In our ice maker, ice grows on cold fingers that hang from a refrigerant tube into a tray of water. Design the finger; there are nine in each machine, so 1.8 million a year.

All heights are from the refrigerant tube's axis. The tube is stainless, 12 mm outside with a 1 mm wall, and has a 9.1 mm hole drilled in its underside for each finger. Water stands 14 below the axis and the tray's floor, straight under the finger, is 49 below. The tray is a round trough of 44 mm inside radius; its centre line runs 7 below the tube's axis and 13 to one side. The finger should dip 22 to 28 mm and grow ice 24 mm across without freezing to the floor.

Refrigerant boils inside at up to 10 bar, guided by a thin divider that will be cut to suit your bore. Hot gas then warms the finger for about ten seconds, and the ice must slide off under its own weight. The joint has to stay gas tight for life, and the outside touches drinking water.

Heat has to pass quickly both ways, so the finger is copper: a plain closed tube, 9 mm outside with a 0.7 mm wall and a round end. Nothing on the outside can hold the ice back. At 10 bar the hoop stress is 1 x 3.8 / 0.7, about 5 MPa, so forming sets the wall and not pressure.

The length is 34.5 mm. Its rim sits 2.5 below the tube's axis, inside the drilled hole, with 0.05 mm all round for furnace braze. The tip is then 37 below and dips 23. Ice 7.5 mm thick ends at 44.5, which leaves 4.5 mm straight down to the tray's floor. The trough curves up beside it, though: the centre of the round end is 25.5 below and 13 beside the trough's centre line, so 28.6 from it, and ice of 12 mm radius comes within 3.4 mm of the wall. Dipping the full 28 would freeze it there.

At 1.8 million a year it is cold formed: a soft slug is extruded backward into a thick cup, then ironed twice to length. Stainless would not bear that cupping. After brazing, 12 µm of nickel keeps the copper from the water.

CAD program (CadQuery, mm):

```python
"""Finger. z = 0 is its rim, 2.5 below the refrigerant tube's axis."""

import cadquery as cq

FINGER_D = 9
FINGER_WALL = 0.7
FINGER_L = 34.5


def bullet(d, length):
    """A round-nosed form that hangs from z = 0."""
    return (
        cq.Workplane("XZ")
        .lineTo(d / 2, 0)
        .lineTo(d / 2, d / 2 - length)
        .tangentArcPoint((0, -length), relative=False)
        .close()
        .revolve(360, (0, 0, 0), (0, 1, 0))
    )


result = bullet(FINGER_D, FINGER_L).cut(
    bullet(FINGER_D - 2 * FINGER_WALL, FINGER_L - FINGER_WALL)
)
```
